The hollow brush roller of a sweeper is carried at each end by a hub on a 20 mm shaft with a round-ended key 6 × 6 × 25, and slides off endwise when it is worn. Measured from the end face of the bearing housing, which is 60 across and flush with an inner ring of 28.6, the shaft ends at 36 with an M8 thread for a clamping screw and a 28 mm washer; the roller's core begins at 9, with 2 of float each way, a bore of 80 and two opposite lugs, 10 wide with fully round tips, that reach in to a radius of 30 and run from 15 to 41. One hub of each pair drives, with up to 25 N m at 670 rpm, among dust and damp litter; 400 a year cover both ends.

Aluminium 6061-T6 is light, and its strength is ample here. The hub is turned, its keyway broached, and two slots are milled from the end.

- **Fit in the core:** 79.6 in a bore of 80, with a 3 mm chamfer to find the way in.
- **Drive:** the slots are 10.6 wide and 26 long. At 25 N m each lug carries about 360 N, under 4 MPa on the flat of the slot's side. The key presses with 2,500 N on 19 × 2.5 mm, or 53 MPa.
- **End float:** a flange of 90 stops the core.
- **Bearing side:** a boss of 28, 2 long, bears on the inner ring only and keeps the flange 2 clear of the housing.

The hub is 37 long, 1 more than the shaft, so the end screw clamps the hub and not the shaft's end. Both ends use the same piece, although only one transmits the torque.

The model, in FreeCAD:

```python
"""Roller hub. The end face of the bearing housing lies at z = -36, and the shaft's end points to -z."""

import FreeCAD as App
import Part
from FreeCAD import Vector

CORE_D = 80
ROLLER_HUB_L = 37
Z = Vector(0, 0, 1)


def slot(y0, y1, r, z0, z1):
    """A slot along y, from z0 to z1. It has a round end about y0 and is open at y1."""
    s = 1 if y1 > y0 else -1
    end = Part.Arc(Vector(-r, y0, z0), Vector(0, y0 - s * r, z0), Vector(r, y0, z0)).toShape()
    sides = Part.makePolygon([Vector(r, y0, z0), Vector(r, y1, z0), Vector(-r, y1, z0), Vector(-r, y0, z0)])
    return Part.Face(Part.Wire([end] + sides.Edges)).extrude(Z * (z1 - z0))


def block(x0, x1, y0, y1, z0, z1):
    return Part.makeBox(x1 - x0, y1 - y0, z1 - z0, Vector(x0, y0, z0))


def turned(*points):
    """Revolves a section about z. Its corners are (diameter, z) or (diameter, z, chamfer)."""
    p, line = [Vector(q[0] / 2, 0, q[1]) for q in points], []
    for k, q in enumerate(points):
        line += [p[k] + (p[n % len(p)] - p[k]).normalize() * q[2] for n in (k - 1, k + 1)] if len(q) > 2 else [p[k]]
    return Part.Face(Part.makePolygon(line + line[:1])).revolve(Vector(0, 0, 0), Z, 360)


KEYS = {14: (5, 3, 2.3), 15: (5, 3, 2.3), 20: (6, 3.5, 2.8), 25: (8, 4, 3.3)}  # DIN 6885: shaft: width, depth in the shaft, depth in the hub


def keyway(d, z0, z1):
    """A hub's keyway, toward +x."""
    w, _, deep = KEYS[d]
    return block(0, d / 2 + deep, -w / 2, w / 2, z0, z1)


CARTRIDGE = (-36, 6)
SHAFT_END = CARTRIDGE[0] - ROLLER_HUB_L
HUB_FACE, LUG = CARTRIDGE[0] - 7, (10, 7)  # the flange's face, which stops the roller's core; width of the core's lugs, and 3 less than their depth

hub = turned((0, SHAFT_END), (CORE_D - 0.4, SHAFT_END, 3), (CORE_D - 0.4, HUB_FACE), (90, HUB_FACE, 0.5), (90, CARTRIDGE[0] - 2, 0.5), (28, CARTRIDGE[0] - 2), (28, CARTRIDGE[0]), (0, CARTRIDGE[0]))
hub.rotate(Vector(0, 0, 0), Z, 90)  # puts the seam of the outer faces in a lug's slot
bore = turned((0, SHAFT_END), (21, SHAFT_END), (20, SHAFT_END + 0.5), (20, CARTRIDGE[0] - 0.5), (21, CARTRIDGE[0]), (0, CARTRIDGE[0]))
hub = hub.cut(bore)
hub = hub.cut(keyway(20, SHAFT_END, CARTRIDGE[0]))
hub = hub.cut([slot(s * (CORE_D / 2 - LUG[1] + 2), s * CORE_D, LUG[0] / 2 + 0.3, SHAFT_END, HUB_FACE - 4) for s in (-1, 1)])

result = hub.removeSplitter()
Part.show(result)
```
